A ceiling fan hangs from its outlet box by this part, which is screwed up first with two #10 screws at 70 to 89 mm centres; the fan is then lifted in from the side on a rod of up to 27.3 mm, whose half-ball (radius 25 mm, flat on top, cut off 20 mm lower) has a groove 16 mm from its axis, 4 mm wide at the top and flaring 12° each side. The ball's centre lies 47 mm below the ceiling; it must lean 12° but not spin under 3.2 N·m, and it brings 360 N. Also measured from the ceiling, a 104 × 60 × 24 mm control box goes in afterwards above the 33 mm level, a canopy of 64.9 mm inside radius is screwed on 9 mm down at ±14° about the box-screw line, three 6 mm magnets sit at 60.4 mm on a 27.7 mm radius, and an earth lead ends here; 50,000 a year.

The socket, its lead-in and a stop against turning are awkward to press or machine but come free from a die, so this is an A380 die casting.

The socket touches the ball from 9.5 to 15.5 mm below its centre. A funnel of 30 mm radius leads down to it, and a gap on one side, 28 mm at its narrowest, lets the rod in. Opposite the gap a 4 mm key stands in the ball's groove.

Two 2.5 mm legs step outward 26.5 mm below the ceiling. The steps are ledges about 4 mm wide, with 60.8 mm between the walls above them, and carry the control box with 2.5 mm left above it. Windows in the legs give the box screws' heads room.

With the screws at 89 mm, each side of the 3 mm top carries 180 N at about 17 mm from the middle of the lower leg. Across the slot that gives 3,060 / 55 = 56 MPa, about a third of A380's yield strength. Thicker ears take the canopy's M4 threads, and a boss takes the earth screw.

The part in CadQuery (millimetres):

```python
"""Hanger bracket."""

from math import cos, radians, sin, sqrt
import cadquery as cq

CEILING_Z = 378
CANOPY_Z = 317.6
CANOPY_H = CEILING_Z - CANOPY_Z
BOX_SLOT, BOX_SLOT_W, BOX_HEAD_ROOM = (35, 44.5), 5.2, 14
EAR_TURN = 14
EAR_DROP = 9
BRACKET_T, BRACKET_W, EAR_R, EAR_W, EAR_T, EAR_H = 3, 42, 64.7, 10, 6.5, 14
LEG_X, LEG_T, LEG_DRAFT, LEG_DROP, LEDGE_X, LEDGE_DROP = 25.5, 2.5, 0.7, 58, 30.4, 26.5  # the legs step outward to carry the receiver
FLOOR_W, FLOOR_L, FLOOR_R, FLOOR_DROP, ROD_GAP = 55.6, 62, 22, 54, 29
SOCKET_TOP, SOCKET_FOOT, FUNNEL_R, KEY_W = 9.5, 15.5, 30, 4  # the socket's edges below the ball's centre, its lead-in and its key
EARTH_BOSS = (-44, 13)
EARTH_DROP = 9
BALL_Z = 331
BALL_R = 25


def polar(r, angle):
    return r * cos(radians(angle)), r * sin(radians(angle))


def radial(angle, r, z):
    """A plane that faces outward, with its y upward."""
    return cq.Plane(origin=(*polar(r, angle), z), xDir=(*polar(1, angle + 90), 0), normal=(*polar(1, angle), 0))


EAR_ANGLES = [side + turn for side in (0, 180) for turn in (-EAR_TURN, EAR_TURN)]
BALL_DROP = CEILING_Z - BALL_Z


def ball_radius(depth):
    return sqrt(BALL_R**2 - depth**2)


def leg_line():
    """The inner face of a leg, from its foot to the ceiling."""
    return [(LEG_X, -LEG_DROP), (LEG_X + LEG_DRAFT, -LEDGE_DROP), (LEDGE_X, -LEDGE_DROP), (LEDGE_X + LEG_DRAFT, 0)]


def socket_room():
    """The ball's socket, the funnel that leads into it, and the gap for the rod."""
    foot = -BALL_DROP - SOCKET_FOOT
    middle = (SOCKET_TOP + SOCKET_FOOT) / 2
    socket = (
        cq.Workplane("XZ")
        .moveTo(ball_radius(SOCKET_FOOT), foot)
        .threePointArc((ball_radius(middle), -BALL_DROP - middle), (ball_radius(SOCKET_TOP), -BALL_DROP - SOCKET_TOP))
        .lineTo(FUNNEL_R, -FLOOR_DROP)
        .lineTo(0, -FLOOR_DROP)
        .lineTo(0, foot)
        .close()
        .revolve(360, (0, 0, 0), (0, 1, 0))
    )
    gap = (
        cq.Workplane("XY", origin=(0, -FLOOR_L / 2, -FLOOR_DROP))
        .rect(ROD_GAP, FLOOR_L)
        .extrude(FLOOR_DROP + foot, taper=3)
    )
    return socket.union(gap)


def bracket_leg():
    foot = -BALL_DROP - SOCKET_FOOT
    outside = [(x + LEG_T, max(z - BRACKET_T, -LEG_DROP)) for x, z in leg_line()]
    section = [*outside, (EAR_R + 1, -BRACKET_T), (EAR_R + 1, 0), *leg_line()[::-1]]
    leg = (
        cq.Workplane("XZ", origin=(0, BRACKET_W, 0))
        .polyline(section)
        .close()
        .extrude(2 * BRACKET_W)
        .edges(cq.selectors.BoxSelector((LEG_X + 1, -1, -LEG_DROP + 1), (EAR_R, 1, -1)))
        .fillet(0.8)
    )
    ears = (
        cq.Workplane("XY")
        .polarArray(EAR_R, -EAR_TURN, 2 * EAR_TURN, 2)
        .placeSketch(cq.Sketch().rect(2 * EAR_T, EAR_W).vertices().fillet(2))
        .extrude(-EAR_H, taper=1.5)
    )
    outline = (
        cq.Workplane("XY")
        .circle(EAR_R)
        .extrude(foot, taper=1)
        .intersect(cq.Workplane("XY").rect(2 * EAR_R + 1, BRACKET_W).extrude(foot, taper=1))
    )
    # window for the box screw's head
    window = (
        cq.Workplane("XY", origin=(BOX_SLOT[0] + 0.8, 0, -LEDGE_DROP - BRACKET_T - 1))
        .rect(BOX_HEAD_ROOM, BOX_HEAD_ROOM)
        .extrude(LEDGE_DROP + 1, taper=1.3)
    )
    slot = (
        cq.Workplane("XY", origin=(sum(BOX_SLOT) / 2, 0, 0))
        .slot2D(BOX_SLOT[1] - BOX_SLOT[0] + BOX_SLOT_W, BOX_SLOT_W)
        .extrude(-BRACKET_T)
    )
    return leg.union(ears).intersect(outline).cut(window).cut(slot)


def bracket_casting():
    foot, edge = -BALL_DROP - SOCKET_FOOT, ball_radius(SOCKET_FOOT)
    floor = (
        cq.Workplane("XY", origin=(0, 0, -FLOOR_DROP))
        .placeSketch(cq.Sketch().rect(FLOOR_W, FLOOR_L).vertices().fillet(FLOOR_R))
        .extrude(FLOOR_DROP - CANOPY_H, taper=2)
    )
    cup = cq.Solid.makeCone(edge + BRACKET_T, edge + BRACKET_T + 1.7, -foot - CANOPY_H, pnt=cq.Vector(0, 0, foot))

    # the key faces the gap
    key_ends = [
        cq.Sketch().rect(width, far - near).moved(cq.Location(cq.Vector(0, (near + far) / 2, z)))
        for z, width, near, far in (
            (foot, KEY_W, edge + 0.1, edge + 2),
            (-FLOOR_DROP, KEY_W - 0.6, edge + 0.4, FUNNEL_R + 0.5),
        )
    ]
    key = cq.Workplane("XY").placeSketch(*key_ends).loft()

    leg = bracket_leg()
    earth_boss = cq.Solid.makeCone(4.5, 4.8, EARTH_DROP, pnt=cq.Vector(*EARTH_BOSS, -EARTH_DROP))
    return (
        floor.union(cup)
        .cut(socket_room())
        .union(key)
        .union(leg)
        .union(leg.rotate((0, 0, 0), (0, 0, 1), 180))
        .union(earth_boss)
    )


result = bracket_casting()
# M4
for a in EAR_ANGLES:
    result = result.cut(cq.Workplane(radial(a, EAR_R, -EAR_DROP)).circle(2).extrude(-EARTH_DROP))
result = result.cut(cq.Workplane("XY", origin=(*EARTH_BOSS, -EARTH_DROP)).circle(2).extrude(EARTH_DROP))
```
